Inside an underwater vehicle's tail, this part holds the inner ends of three fin shafts, which point outward at 90, 210 and 330 degrees in one plane (the datum), each in a 13 x 5 mm ball bearing whose inner face lies 12 mm from the hull's axis; each takes 150 N inward from the sea and 194 N sideways. It sits on a ledge 8 mm aft of the datum, in an 85 mm bore, with M3 threads on a 38 mm radius at 30, 150 and 270 degrees, and carries a servo unit 7.9 mm ahead, with a 15.8 mm pilot and M3 screws on a 16 mm radius at the same angles. The shafts' gears, on 12.6 mm sleeves from 17 mm out, swing at 34.5 to 39 mm and must reach the ledge, motor leads need a 12.5 mm way 27.5 mm below the axis, and 60 are needed a year.

The three sea thrusts are equal and 120 degrees apart, so in one solid ring they cancel and the ledge screws carry almost none of them. I turn it from 6061-T6 and bore the three seats on an angle plate.

The body is 42 mm across and 15.9 mm long, which leaves about 1.4 mm of wall beside each 12.99 mm seat. Each seat ends on a shoulder round an 11 mm relief, so the outer ring takes the thrust and the inner ring turns free.

A 4 mm flange of 84.9 mm centres the part in the tail's bore. Three flats, 24 mm from the axis, cut it back at the fins, so the gears can swing to the ledge. The corners that remain lie between the fins and hold the countersunk screws; the lowest also has the 12.5 mm lead way. The 16 mm centre bore takes the servo unit's pilot, and its three M3 threads lie between the bearing seats.

The part in FreeCAD (millimetres):

```python
"""Bearing hub. Holds the inner bearings of all three fins, whose thrusts cancel in it, and carries the servo core; z = 0 is the fins' plane."""

import FreeCAD as App
import Part
from FreeCAD import Vector
from math import cos, radians, sin

HULL_R = 60
NOSE_L = 480
FLANGE_L = 5
TUBE_L = 510
TUBE_X = NOSE_L + FLANGE_L
CONE_X = TUBE_X + TUBE_L
PITCH = {2.5: 0.45, 3: 0.5, 4: 0.7, 5: 0.8, 6: 1, 10: 1.5}  # ISO metric
CLEAR = {2.5: 2.7, 3: 3.4, 4: 4.5}  # ISO 273 clearance holes
SINK_D = 7
EDGE = 0.4
GEAR_ROOM_R = 42.5
LEDGE_Z = 63
MODULE_ANGLES = (30, 150, 270)  # between the fins
FIN_X = CONE_X + 55
FIN_ANGLES = (90, 210, 330)
BEARING_D = 13
BEARING_Z = 12
BEARING_SEAT_D = BEARING_D - 0.01  # M7
MODULE = 0.8
LEADER_Z = 20
FOLLOWER_Z = 36
GEAR_CENTRES = MODULE * (LEADER_Z + FOLLOWER_Z) / 2
SERVO_TO = 7.5
SERVO_TAB_L = 7
HUB_FRONT, HUB_BACK = SERVO_TO + SERVO_TAB_L - GEAR_CENTRES, CONE_X + LEDGE_Z - FIN_X  # from the fins' plane
HUB_R, HUB_BORE, HUB_FLAT, HUB_FLANGE_T, HUB_RELIEF_D, HUB_SCREW_R, HUB_TAP = 21, 16, 24, 4, 11, 38, 7
CORE_SCREW_R = 16
WIRE_WAY, WIRE_WAY_R = 12.5, 27.5  # passes the phase leads with their plug

AXIS_X = Vector(1, 0, 0)
AXIS_Z = Vector(0, 0, 1)


def polar(r, angle, z):
    return Vector(r * cos(radians(angle)), r * sin(radians(angle)), z)


def half_section(points):
    """Half of a round piece's section, as (z, r)."""
    corners = [Vector(r, 0, z) for z, r in points]
    return Part.Face(Part.makePolygon(corners + corners[:1]))


def drill_depth(d, depth):
    return depth + 2.5 * PITCH[d]


def tapped_hole(d, depth, at):
    """Cutters for a tapped hole that goes aft from a place on the front face."""
    return [
        Part.makeCylinder(d / 2, depth + 0.1, at - AXIS_Z * 0.1),
        Part.makeCylinder((d - PITCH[d]) / 2, drill_depth(d, depth), at),
    ]


def countersunk_hole(depth, at):
    """Cutters for a countersunk M3 clearance hole that goes aft from its head."""
    return [
        Part.makeCylinder(CLEAR[3] / 2, depth, at),
        Part.makeCone(SINK_D / 2, 0, SINK_D / 2, at),
    ]


HUB_RIM = GEAR_ROOM_R - 0.05
HUB_OUTSIDE = [(HUB_FRONT, HUB_R - EDGE), (HUB_FRONT + EDGE, HUB_R), (HUB_BACK - HUB_FLANGE_T, HUB_R), (HUB_BACK - HUB_FLANGE_T, HUB_RIM), (HUB_BACK - 0.6, HUB_RIM), (HUB_BACK, HUB_RIM - 0.6)]
HUB_SCREWS = [polar(HUB_SCREW_R, angle, HUB_BACK - HUB_FLANGE_T) for angle in MODULE_ANGLES]
CORE_SCREWS = [polar(CORE_SCREW_R, angle, HUB_FRONT) for angle in MODULE_ANGLES]

part = half_section([(HUB_FRONT, HUB_BORE / 2), *HUB_OUTSIDE, (HUB_BACK, HUB_BORE / 2)]).revolve(Vector(0, 0, 0), AXIS_Z, 360)

# Flat, bearing seat and relief of a fin along +x
fin_cuts = [
    Part.makeBox(HULL_R - HUB_FLAT, 2 * HULL_R, HUB_BACK - HUB_FRONT, Vector(HUB_FLAT, -HULL_R, HUB_FRONT)),
    Part.makeCylinder(BEARING_SEAT_D / 2, HUB_FLAT - BEARING_Z, Vector(BEARING_Z, 0, 0), AXIS_X),
    Part.makeCylinder(HUB_RELIEF_D / 2, BEARING_Z - HUB_BORE / 4, Vector(HUB_BORE / 4, 0, 0), AXIS_X),
]
cuts = [c.rotated(Vector(0, 0, 0), AXIS_Z, angle) for angle in FIN_ANGLES for c in fin_cuts]
cuts.append(Part.makeCylinder(WIRE_WAY / 2, HUB_FLANGE_T + 2, Vector(0, -WIRE_WAY_R, HUB_BACK - HUB_FLANGE_T - 1)))
for at in HUB_SCREWS:
    cuts += countersunk_hole(HUB_FLANGE_T + 1, at)
for at in CORE_SCREWS:
    cuts += tapped_hole(3, HUB_TAP, at)

for c in cuts:
    part = part.cut(c)

result = part.removeSplitter()
Part.show(result)
```
